An optical code disc has to turn with a motor's shaft, true and at a fixed height. The part that carries it also clamps the rear bearing's inner ring. Zero is that ring's rear face; depths run rearward.

- The shaft ends 0.3 mm inside the ring. It has a reamed 6 mm bore, 4.3 deep, and an M3 thread beyond it.
- Inner ring: 10 to 15.1 mm across. Clamp it with at least 1 kN.
- A fixed casting surrounds the part with a 22 mm hole to 1.3 deep and a flat face there.
- Glass disc: 26 mm outside, 11.6 bore, 1 thick. Its front face belongs at 2.5. It is shifted by up to 0.1 mm to centre its track, then bonded.
- A circuit board begins at 5.4.
- Up to 5000 rpm and 125 °C; 20,000 a year.

The disc runs only as flat as its seat is square to the shaft. Stem, clamping face and disc seat are therefore turned in one chucking, from 6061 bar.

The stem is 5.99 mm across and 4 long, so it centres in the shaft's bore with 0.01 mm of play and does not bottom. A 14 mm sleeve bears on the inner ring only. One M3 button-head screw through a 3.4 mm hole clamps it. At 1 Nm it pulls with about 1/(0.2 x 0.003) = 1.7 kN, which is 100 MPa under the head. The middle is solid, so it carries this force out to the ring with little bending.

Past the casting the part widens to a 22 mm flange, 0.8 thick, 0.4 mm clear of the casting's face. Its rear is the disc's seat at 2.5. An 11.4 mm pilot leaves the disc its 0.1 mm each way. It ends at 3.0, so the screw head stays 0.75 mm short of the board.

The model, in build123d:

```python
"""Encoder hub. Its stem centres it in the shaft, and its solid middle clamps the rear bearing's inner ring.

Z is the shaft's axis and runs forward. The ring's rear face, the brief's zero, lies at z = -66, so a depth of 2.5 is z = -68.5."""

from build123d import *

LEAD_IN = 0.3
REAR_BEARING_Z = -66
CODE_ID = 11.6
CODE_Z = -68.5
CODE_PLAY = 0.2
HUB_SLEEVE_D, HUB_FLANGE_D, HUB_FLANGE_T, HUB_T, HUB_HOLE = 14, 22, 0.8, 3, 3.4
STEM_D, STEM_L, STEM_PLAY = 6, 4, 0.01  # the hub's stem enters a reamed bore in the shaft


def turned(points):
    """A solid of revolution about Z through (radius, z) points."""
    with BuildPart() as part:
        with BuildSketch(Plane.XZ):
            with BuildLine():
                Polyline(*points, close=True)
            make_face()
        revolve(axis=Axis.Z)
    return part.part


stem, pilot, tip, end, flange = (STEM_D - STEM_PLAY) / 2, (CODE_ID - CODE_PLAY) / 2, REAR_BEARING_Z + STEM_L, REAR_BEARING_Z - HUB_T, CODE_Z + HUB_FLANGE_T

result = turned([(HUB_HOLE / 2, tip), (stem - LEAD_IN, tip), (stem, tip - LEAD_IN), (stem, REAR_BEARING_Z), (HUB_SLEEVE_D / 2, REAR_BEARING_Z), (HUB_SLEEVE_D / 2, flange), (HUB_FLANGE_D / 2, flange),
               (HUB_FLANGE_D / 2, CODE_Z), (pilot, CODE_Z), (pilot, end + LEAD_IN), (pilot - LEAD_IN, end), (HUB_HOLE / 2, end)])
```
